- Joins a removable front rail to one side arm of a frame, so that the rail can be taken off and put back by hand.
- Datum: the rear face of the front rail, a 30 mm square tube. The part stands square on this face and points rearward.
- The side arm is a 30 mm square tube with 2 mm walls and a 26 mm bore. Its open end is 5 mm from the datum.
- Two M6 bolts pass through the arm from side to side, 39 and 92 mm from the datum, and clamp it. The arm's thin walls must not be crushed.
- Load: 150 N down on the front rail, 15 mm ahead of the datum.
- Make 1,200 a year.

A solid bar answers the clamping problem: when the bolts pull the arm's walls inward, they meet steel after 0.5 mm. So the part is 25 mm round bar of S235 in a 26 mm bore. A round bar touches the square bore only along the middle of its flats, and slides in past the tube's corner radii.

It is 110 mm long, of which 105 mm lie inside the arm. With 1 mm of total play, it can tilt by about half a degree before the bolts are tight. The holes are 6.6 mm, at 18 and 71 mm from the free end.

At the first bolt the load bends the bar with 150 × 54 = 8.1 N m, about 5 MPa. The diameter therefore follows from the bore and not from strength. Sawing and drilling are all it needs before it is welded to the rail.

The model, in build123d:

```python
"""Tongue. z = 0 is its free end, and the rear face of the front rail is at z = 110."""

import math
from build123d import *

def sin(a):
    return math.sin(math.radians(a))


def cos(a):
    return math.cos(math.radians(a))


CLEAR = {3: 3.4, 4: 4.5, 5: 5.5, 6: 6.6, 8: 9, 10: 11}  # clearance holes by thread
FRAME = 30
FRAME_FRONT = 159
TONGUE = 25
TONGUE_L = 110
FRONT_BOLTS = (52, 105)
LOW = (Align.CENTER, Align.CENTER, Align.MIN)


def at(x, y, z, way=(0, 0, 1), across=None):
    """The place of a piece whose z runs along way and whose x runs along across."""
    return Plane((x, y, z), x_dir=across or ((1, 0, 0) if abs(way[0]) < 0.9 else (0, 0, 1)), z_dir=way).location


def polar(r, angle):
    return (r * cos(angle), r * sin(angle))


def round_tube(d, wall, length, holes=()):
    """Along z; without a wall it is a rod. Each hole is (z, bearing, diameter, through both sides)."""
    with BuildPart() as tube:
        with BuildSketch():
            Circle(d / 2)
            if wall:
                Circle(d / 2 - wall, mode=Mode.SUBTRACT)
        extrude(amount=length)
        for z, bearing, size, both in holes:
            with Locations(at(0, 0, z, (*polar(1, bearing), 0), (0, 0, 1))):
                Cylinder(size / 2, 2 * d, align=(Align.CENTER,) * 3 if both else LOW, mode=Mode.SUBTRACT)
    return tube.part


start = FRAME_FRONT - FRAME / 2 - TONGUE_L

result = round_tube(TONGUE, 0, TONGUE_L, [(x - start, 90, CLEAR[6], True) for x in FRONT_BOLTS])
```
